An operator pushes and rolls a magnetic carriage along a vacuum tube by hand. We need the grip that encloses its front magnets and carries its lock. 60 a year.

- **Ends:** a Ø69 cap closes each end, their shoulders 63 mm apart. Each has a Ø58.9 spigot, 2 mm long, and three M2.5 screws at 32 mm radius, 120° apart, reaching up to 6.5 mm past the shoulder.
- **Inside:** a Ø58.9 steel yoke.
- **Lock:** an M5 thumb screw points at the axis, in line with one screw of each cap. The pad it presses floats between 33.0 and 33.4 mm from the rear shoulder and has a 1.5 mm floor to wear. Tightened on a new pad, the screw's head stands 37.5 mm off the axis. Fingers give 250 N, 400 N at most.
- **Torque:** 6.9 N m if forced while locked (estimated).
- **Weight:** 250 g at most.
- **Bake:** 230 °C, in air.

The sleeve is a handle, a housing and the nut for the lock, within 250 g. I turn it from 6061-T6 and anodise it black. It holds about 63 cm³, so it weighs 170 g; stainless steel would weigh 0.5 kg.

The Ø59 bore takes both spigots and the yoke with 0.1 mm of play. Outside it is Ø69, flush with the caps. That leaves a 5 mm wall, and an M2.5 thread in its middle keeps 1.25 mm of metal on either side. The threads are 8 mm deep, so the longest screw stops 1.5 mm short of their end. Forced while locked, each screw passes 6.9 / (3 × 0.032) = 72 N.

The M5 thread goes straight through the wall, 33.2 mm from the rear end, in the middle of the pad's float. At 400 N it shears with 400 / (π × 5 × 5) = 5 N/mm², so it needs no steel insert. The thumb screw's head starts 3 mm clear of the sleeve, more than the pad can wear.

The model, in build123d:

```python
"""Front sleeve."""

from math import radians, tan
from build123d import *

END_PLAY = 0.4  # along a stack of several pieces
TAP_DRILL = {2: 1.6, 2.5: 2.05, 3: 2.5, 4: 3.3, 5: 4.2, 8: 6.8}
DRILL_POINT = 118
RING_EDGE = 0.15
CAP_SCREW_M = 2.5
THUMB_SCREW_M = 5
FRONT_D = 69
CARRIAGE_X = -394
FRONT_CAP_L = 10.5
FRONT_SLEEVE_L = 63
FRONT_CAP_X = CARRIAGE_X - FRONT_CAP_L
FRONT_SLEEVE_X = FRONT_CAP_X - FRONT_SLEEVE_L
CAP_SCREW_R, CAP_SCREW_ANGLES = 32, (90, 210, 330)
CAP_THREAD_DEPTH, CAP_DRILLED = 8, 10
FRONT_RING_XS = (-446, -423)
SLEEVE_BORE = 59
BRAKE_XS, BRAKE_ANGLES = FRONT_RING_XS, (30, 150, 210, 330)
LOCK_X, LOCK_ANGLE = sum(BRAKE_XS) / 2, BRAKE_ANGLES[-1]
THUMB_SCREW_X = LOCK_X + END_PLAY / 2
UP = (Align.CENTER, Align.CENTER, Align.MIN)
DOWN = (Align.CENTER, Align.CENTER, Align.MAX)
FLIP = Rot(180, 0, 0)


def axial(r, z, angles, back=False):
    """Places on a circle, their z along the axis (or against it)."""
    return [Rot(0, 0, a) * Pos(r, 0, z) * (FLIP if back else Location()) for a in angles]


def radial(r, z, angles):
    """Places on a circle, their z pointing outward and their x along the axis."""
    return [Rot(0, 0, a) * Pos(r, 0, z) * Rot(0, 90, 0) for a in angles]


def half_section(*corners):
    """Half the section of a turned piece, from (diameter, z) corners."""
    with BuildSketch(Plane.XZ) as section:
        with BuildLine():
            Polyline([(d / 2, z) for d, z in corners], close=True)
        make_face()
    return section.sketch


def blind_hole(d, depth, thread=0, thread_depth=0):
    """The room of a drilled hole with its point, below z = 0, tapped at its mouth if a thread is given."""
    point = d / 2 / tan(radians(DRILL_POINT / 2))
    with BuildPart() as hole:
        revolve(half_section((0, 0), (d, 0), (d, -depth), (0, -depth - point)), Axis.Z)
        if thread:
            Cylinder(thread / 2, thread_depth, align=DOWN)
    return hole.part


thread = blind_hole(TAP_DRILL[CAP_SCREW_M], CAP_DRILLED, CAP_SCREW_M, CAP_THREAD_DEPTH)
with BuildPart() as sleeve:
    Cylinder(FRONT_D / 2, FRONT_SLEEVE_L, align=UP)
    Hole(SLEEVE_BORE / 2)
    chamfer(sleeve.edges().filter_by(GeomType.CIRCLE), RING_EDGE)
    with Locations(axial(CAP_SCREW_R, FRONT_SLEEVE_L, CAP_SCREW_ANGLES) + axial(CAP_SCREW_R, 0, CAP_SCREW_ANGLES, back=True)):
        add(thread, mode=Mode.SUBTRACT)
    with Locations(radial(0, THUMB_SCREW_X - FRONT_SLEEVE_X, [LOCK_ANGLE])):
        Cylinder(THUMB_SCREW_M / 2, FRONT_D, align=UP, mode=Mode.SUBTRACT)

result = sleeve.part
```
